Please design the front end of a 60 mm square stepper motor. It bolts to the machine, carries the front bearing and centres the stator. Sizes run back from the mounting face, on the shaft's axis.

- Machine: 38.1 mm pilot hole, 2 mm deep; four M4 cap screws on a 47.14 mm square, their 7 mm heads behind your flange.
- Stator: starts at 11 mm, bore 37 mm, with the rotor in it from 13.2 mm. The air gap is 0.05 mm, so bearing and bore must be true to each other.
- Bearing: 26 mm across, 8 wide, from 2.8 mm, with a 0.5 mm shim in front. Shaft 8 mm, growing to 10 at 2.3 mm.
- Winding: reaches forward to 4.6 mm, inside an octagon 54.6 mm across flats, outside radius 19.4. Its outer wall, 1.1 mm thick, stops at 5.4 mm.
- Four M3 tie screws at (26.5, 16.9) and each quarter turn; heads 5.6 × 2.4 mm, below the mounting face.

Loads: 103 N across the bearing, 3 N m of reaction. Dry, indoors. 20,000 a year.

The shape is a flange, a bearing boss and a ring-shaped room for the winding. At 20,000 a year I die-cast it in A380 and machine only what locates something, and the holes.

The 0.05 mm air gap decides the machining. The bearing seat and a spigot, 36.98 mm across and 1.2 high, are turned in one chucking with the seating face, so bearing and stator bore share an axis. The 38.1 mm pilot is turned from the other side, 1.6 mm high. A cast relief at the bottom of the seat keeps the bearing's inner ring and shield free, and the shaft passes through an 11 mm hole.

The room's floor lies at 3.3 mm, 1.3 clear of the winding's insulation. Tie-screw heads sit in notches 3 mm deep, open to the side, so a 2.4 mm head stays 0.6 below the face. These notches come close to the room, so its floor edge is coved 1.6 mm to keep metal between them. The ears are 6 mm thick, with recessed corners behind them for the M4 heads.

CAD program (CadQuery, mm):

```python
"""Front cap."""

from math import cos, radians, sin, tan
import cadquery as cq

FRAME = 60
FLANGE_R = 3.5
EAR = 6
BAND = 40  # width of a side between two corner recesses
BAND_R = 2.5
RECESS_R = 3.8
RECESS_SET = 0.5  # the recess is sunk this far, to clear the head of an M4 cap screw
FRONT_CAP = 11
EAR_EDGE, EAR_BLEND = 0.5, 0.4  # round on the ears' back edges, and their blend into the body
COVER = 22
PILOT_D = 38.1
PILOT_H = 1.6
MOUNT_PITCH = 47.14
MOUNT_D = 4.6
TIE = (26.5, 16.9)
TIE_HOLE = 3.4
NOTCH_W = 6.4
NOTCH_DEPTH = 3
DRAFT_OUT = 1.5
DRAFT_IN = 3
STOCK = 0.4  # left on faces that are machined
CAST_R = 0.8
BEARING_PLAY = 0.007  # the middle of H6, so that the outer rings slide
SPIGOT_UNDER = 0.4  # the spigot is turned this far past the seating face
ROOM = 27.9  # axis to the flats of the caps' eight-sided room for the coil ends
ROOM_R = 3
FRONT_WALL = 3.3  # leaves 1.3 in front of the winding's insulation
FRONT_COVE = 1.6  # keeps a wall behind the screw notches
SPIGOT_H = 1.2  # centres a cap in the stator's bore
SPIGOT_PLAY = 0.016
LEAD_IN = 0.3
RELIEF_D = 20  # frees the bearing's shield and inner ring
RELIEF = 0.6
SHAFT_HOLE = 11
POLES = 8
BORE = 37
BEARING_D = 26
SHIM = 0.5
FRONT_BEARING_AT = 2.8


def polar(radius, angle):
    return radius * cos(radians(angle)), radius * sin(radians(angle))


def turned(point, angle):
    c, s = polar(1, angle)
    return point[0] * c - point[1] * s, point[0] * s + point[1] * c


def rise(run, angle):
    return run * tan(radians(angle))


TIE_POINTS = [turned(TIE, 90 * k) for k in range(4)]
POLE_ANGLE = 360 / POLES
RECESS = [(FRAME / 2, BAND / 2), (BAND / 2 - RECESS_SET, BAND / 2 - RECESS_SET), (BAND / 2, FRAME / 2)]


def level(z):
    return cq.Workplane("XY", origin=(0, 0, z))


def rounded_square(width, radius):
    return cq.Sketch().rect(width, width).vertices().fillet(radius)


def body_outline():
    """The section of the body behind the ears: a square with four corner recesses."""
    points = [turned(p, 90 * k) for k in range(4) for p in RECESS]
    inner = cq.selectors.BoxSelector((-BAND / 2, -BAND / 2, -1), (BAND / 2, BAND / 2, 1))
    return (
        cq.Sketch()
        .polygon([*points, points[0]])
        .vertices(inner)
        .fillet(RECESS_R)
        .reset()
        .vertices(">X or <X or >Y or <Y")
        .fillet(BAND_R)
        .reset()
    )


def drafted_body(start, end, angle):
    """The body's section from z = start, where it has its full size, drafted toward z = end."""
    return level(start).placeSketch(body_outline()).extrude(end - start, taper=angle)


def octagon(apothem, radius):
    corner = apothem / cos(radians(POLE_ANGLE / 2))
    return cq.Sketch().regularPolygon(corner, POLES, POLE_ANGLE / 2).vertices().fillet(radius)


def cap_room(depth, cove=0):
    """Cored out of a cap whose seating face is z = 0: the room for the coil ends round the bearing boss."""
    top = -SPIGOT_H - STOCK
    room = (
        level(top)
        .placeSketch(octagon(ROOM - rise(top, DRAFT_IN), ROOM_R))
        .extrude(depth - top, taper=DRAFT_IN)
    )
    if cove:
        room = room.faces(">Z").edges().chamfer(cove)
    r = BORE / 2 + STOCK * 0.75
    boss = cq.Solid.makeCone(r, r + rise(depth - top, DRAFT_OUT), depth - top, cq.Vector(0, 0, top))
    return room.cut(boss).faces(">Z").edges().fillet(CAST_R)


def bearing_core(seat):
    """Cored out of the bearing boss, with stock on the bore and the shoulder."""
    top, r = -SPIGOT_H - STOCK, BEARING_D / 2 - STOCK * 0.75
    section = (
        cq.Sketch()
        .polygon([
            (0, top), (r, top), (r - rise(seat - top, DRAFT_IN), seat - STOCK), (RELIEF_D / 2, seat - STOCK),
            (RELIEF_D / 2 - RELIEF, seat + RELIEF), (0, seat + RELIEF), (0, top),
        ])
        .vertices(cq.selectors.BoxSelector((1, top + 1, -1), (FRAME, FRAME, 1)))
        .fillet(CAST_R)
    )
    return cq.Workplane("XZ").placeSketch(section).revolve()


def cap_turning(seat):
    """Turned off a cap in one chucking: seating face, spigot, bearing seat and the shaft's hole."""
    spigot, bore = (BORE - SPIGOT_PLAY) / 2, (BEARING_D + BEARING_PLAY) / 2
    return (
        cq.Workplane("XZ")
        .polyline([
            (0, -EAR), (FRAME, -EAR), (FRAME, 0), (spigot + SPIGOT_H, 0), (spigot + SPIGOT_H, SPIGOT_UNDER),
            (spigot, SPIGOT_UNDER), (spigot, LEAD_IN - SPIGOT_H), (spigot - LEAD_IN, -SPIGOT_H), (bore + LEAD_IN, -SPIGOT_H),
            (bore, LEAD_IN - SPIGOT_H), (bore, seat), (SHAFT_HOLE / 2, seat), (SHAFT_HOLE / 2, COVER), (0, COVER),
        ])
        .close()
        .revolve()
    )


def screw_notch(z, depth):
    """A drafted notch that runs from the screw out through the side, sunk from z by depth (up, if positive)."""
    width = NOTCH_W + rise(abs(depth), DRAFT_IN)
    return (
        cq.Workplane("XY", origin=(TIE[0] + NOTCH_W / 2, TIE[1], z))
        .slot2D(NOTCH_W + width, width)
        .extrude(depth, taper=DRAFT_IN)
    )


FRONT_FACE = cq.Location((0, 0, FRONT_CAP), (180, 0, 0))  # the front cap's seating face, looking into the cap
FRONT_SEAT = FRONT_CAP - FRONT_BEARING_AT + SHIM
FRONT_PARTING = EAR - EAR_EDGE


def front_cap_flange():
    """What the front half of the die forms; it parts where the ears' back edges round off."""
    flange = (
        level(FRONT_PARTING)
        .placeSketch(rounded_square(FRAME, FLANGE_R))
        .extrude(-FRONT_PARTING - STOCK, taper=DRAFT_OUT)
    )
    pilot = level(-STOCK).circle(PILOT_D / 2 + STOCK).extrude(-PILOT_H, taper=DRAFT_IN)
    flange = flange.union(pilot)
    notch = screw_notch(-STOCK, NOTCH_DEPTH + STOCK)
    for k in range(4):
        flange = flange.cut(notch.rotate((0, 0, 0), (0, 0, 1), 90 * k))
    return flange


def cap_boss():
    """The part of a bearing boss that stands out of the cap."""
    return level(-SPIGOT_H - STOCK).circle(BORE / 2 + 2).extrude(2 * SPIGOT_H)


def front_cap_back():
    """Behind the parting: the ears' rounded backs, and the body that blends into them."""
    body = drafted_body(FRONT_PARTING, FRONT_CAP + STOCK, DRAFT_OUT)
    foot = cq.selectors.BoxSelector((-FRAME / 2 - 1, -FRAME / 2 - 1, EAR - 0.1), (FRAME / 2 + 1, FRAME / 2 + 1, EAR + 0.1))
    within = (
        level(EAR)
        .placeSketch(rounded_square(FRAME - 2 * EAR_EDGE, FLANGE_R - EAR_EDGE))
        .extrude(EAR_EDGE, taper=45)
    )
    blend = (
        level(FRONT_PARTING)
        .box(FRAME + EAR, FRAME + EAR, EAR_EDGE, centered=(True, True, False))
        .union(body)
        .edges(foot)
        .fillet(EAR_BLEND)
        .intersect(within)
    )
    ears = (
        cq.Workplane("XY")
        .placeSketch(rounded_square(FRAME, FLANGE_R))
        .extrude(EAR)
        .faces(">Z")
        .edges()
        .fillet(EAR_EDGE)
        .cut(level(0).box(2 * FRAME, 2 * FRAME, 2 * FRONT_PARTING))
    )
    return ears.union(body).union(blend)


def front_cap_casting():
    return (
        front_cap_flange()
        .union(front_cap_back())
        .union(cap_boss().val().moved(FRONT_FACE))
        .cut(cap_room(FRONT_CAP - FRONT_WALL, FRONT_COVE).val().moved(FRONT_FACE))
        .cut(bearing_core(FRONT_SEAT).val().moved(FRONT_FACE))
    )


MOUNT_POINTS = [turned((MOUNT_PITCH / 2, MOUNT_PITCH / 2), 90 * k) for k in range(4)]

front_turning = (
    cq.Workplane("XZ")
    .polyline([
        (0, -EAR), (FRAME, -EAR), (FRAME, 0), (PILOT_D / 2, 0), (PILOT_D / 2, LEAD_IN - PILOT_H),
        (PILOT_D / 2 - LEAD_IN, -PILOT_H), (0, -PILOT_H),
    ])
    .close()
    .revolve()
)

cap = (
    front_cap_casting()
    .cut(cap_turning(FRONT_SEAT).val().moved(FRONT_FACE))
    .cut(front_turning)
    .copyWorkplane(level(COVER))
    .pushPoints(MOUNT_POINTS)
    .hole(MOUNT_D)
    .pushPoints(TIE_POINTS)
    .hole(TIE_HOLE)
)

result = cap
```
